This is the floor of a small indoor robot on two drive wheels and two casters. Everything else is bolted to it. Positions are from its centre, x across and y forward.

- Base block on top: M4 at (±39, ±30) and (0, ±67). The block is stiff and carries the bending between the wheels.
- Motor brackets on top: M4 at (±66, ±15) and (±90, ±15). Another bracket, with M4 at 71 and 79 across, should also fit.
- Casters below: M4 at x ±15, y ±83 and ±107. Their rollers can stand 108 mm from the centre.
- Shell: M4 at (±83, ±97) and (±93, ±60). The plate lies inside its wall, which stands 115 mm from the centre in front, 118 mm behind and, but for the wheel houses, 128 mm at the sides.
- Battery drawer: M3 at (±31, −58).
- Spare holes: M4 at (0, 0) and (±29, 94), M3 at (±50, 56), (±68, 56), (±50, −77) and (±68, −77).
- Wheel houses begin 108 mm out, for 70 mm fore and aft of the axle.
- The axle's height over the casters must hold within 0.3 mm.
- Robot with load: 65 N, at worst all on one caster.
- 100 a year.

Everything here is a flat pattern of holes, so one laser-cut sheet does the job, with its small holes drilled in a jig. I use 5 mm cast acrylic, gauged to ±0.3 mm, because its thickness sets the casters against the axle.

The worst bending is at the block's end screw. The whole 65 N on a roller 41 mm beyond it gives 2.7 N m. If only 60 mm of the width carries that, less the hole, the stress is 2700/(55.5 × 25/6) = 12 N/mm², well below what breaks acrylic.

The sides are waisted to 107.5 mm from the centre, which leaves 0.5 mm to the wheel houses. In front of and behind the wheel houses, ears widen the plate to 117 mm.

M4 holes are 4.5 mm and M3 holes 3.4 mm. The bracket holes at 66 and 71 mm would almost touch, so each pair becomes one slot. Further holes at 79 mm complete the second bracket pattern.

The model, in build123d:

```python
"""Floor plate."""

from build123d import *

M3_HOLE = 3.4
M4_HOLE = 4.5
PLATE_T = 5
PLATE_END, PLATE_WAIST, PLATE_CORNER, PLATE_EAR, PLATE_EAR_R = 113, 107.5, (107, 100), (117, 72), 100
SHELL_SCREWS = [(83, 97), (93, 60)]
BLOCK_SCREWS = [(39, 30), (0, 67)]
BRACKET_SCREWS = [(66, 15), (90, 15)]
SPARE_SLOT, SPARE_BRACKET = 71, (79, 15)
SPARE_LARGE, SPARE_SMALL = [(0, 0), (29, 94)], [(50, 56), (68, 56), (50, -77), (68, -77)]
DRAWER_SCREW = (31, -58)
CASTER_Y = 95
CASTER_PITCH = (30, 24)


def mirrored(points, both=True):
    """The points with their mirror images left and right, and if both, front and rear too."""
    return sorted({(i * x, j * y) for x, y in points for i in (1, -1) for j in ((1, -1) if both else (1,))})


CASTER_SCREWS = mirrored([(CASTER_PITCH[0] / 2, CASTER_Y + side * CASTER_PITCH[1] / 2) for side in (1, -1)])


def plate_outline():
    """The floor plate's edge, clockwise from the front right corner: corners, with the radius of the arc that leads to each."""
    (corner_x, corner_y), (ear_x, ear_y) = PLATE_CORNER, PLATE_EAR
    crown = PLATE_END - corner_y
    radius = round((corner_x ** 2 + crown ** 2) / (2 * crown), 3)
    side = [(corner_x, corner_y, radius), (ear_x, ear_y, PLATE_EAR_R), (PLATE_WAIST, ear_y, 0), (PLATE_WAIST, -ear_y, 0), (ear_x, -ear_y, 0), (corner_x, -corner_y, PLATE_EAR_R)]
    return side + [(-x, -y, r) for x, y, r in side]


def plate_holes():
    """The floor plate's round holes, by diameter."""
    return {
        M4_HOLE: mirrored(SHELL_SCREWS + BLOCK_SCREWS + BRACKET_SCREWS[1:] + [SPARE_BRACKET]) + CASTER_SCREWS + mirrored(SPARE_LARGE, both=False),
        M3_HOLE: mirrored(SPARE_SMALL + [DRAWER_SCREW], both=False)}


PLATE_SLOTS, PLATE_SLOT_L = mirrored([((BRACKET_SCREWS[0][0] + SPARE_SLOT) / 2, BRACKET_SCREWS[0][1])]), SPARE_SLOT - BRACKET_SCREWS[0][0]  # two holes that almost touch are one slot


def outlined(corners):
    """The face inside corners (x, y, radius of the clockwise arc that leads there, or 0)."""
    with BuildSketch() as sketch:
        with BuildLine():
            for (x0, y0, _), (x1, y1, radius) in zip(corners[-1:] + corners, corners):
                RadiusArc((x0, y0), (x1, y1), radius) if radius else Line((x0, y0), (x1, y1))
        make_face()
    return sketch.sketch


with BuildPart() as plate:
    with BuildSketch():
        add(outlined(plate_outline()))
        for diameter, places in plate_holes().items():
            with Locations(*places):
                Circle(diameter / 2, mode=Mode.SUBTRACT)
        with Locations(*PLATE_SLOTS):
            SlotCenterToCenter(PLATE_SLOT_L, M4_HOLE, mode=Mode.SUBTRACT)
    extrude(amount=PLATE_T, dir=(0, 0, 1))

result = plate.part
```
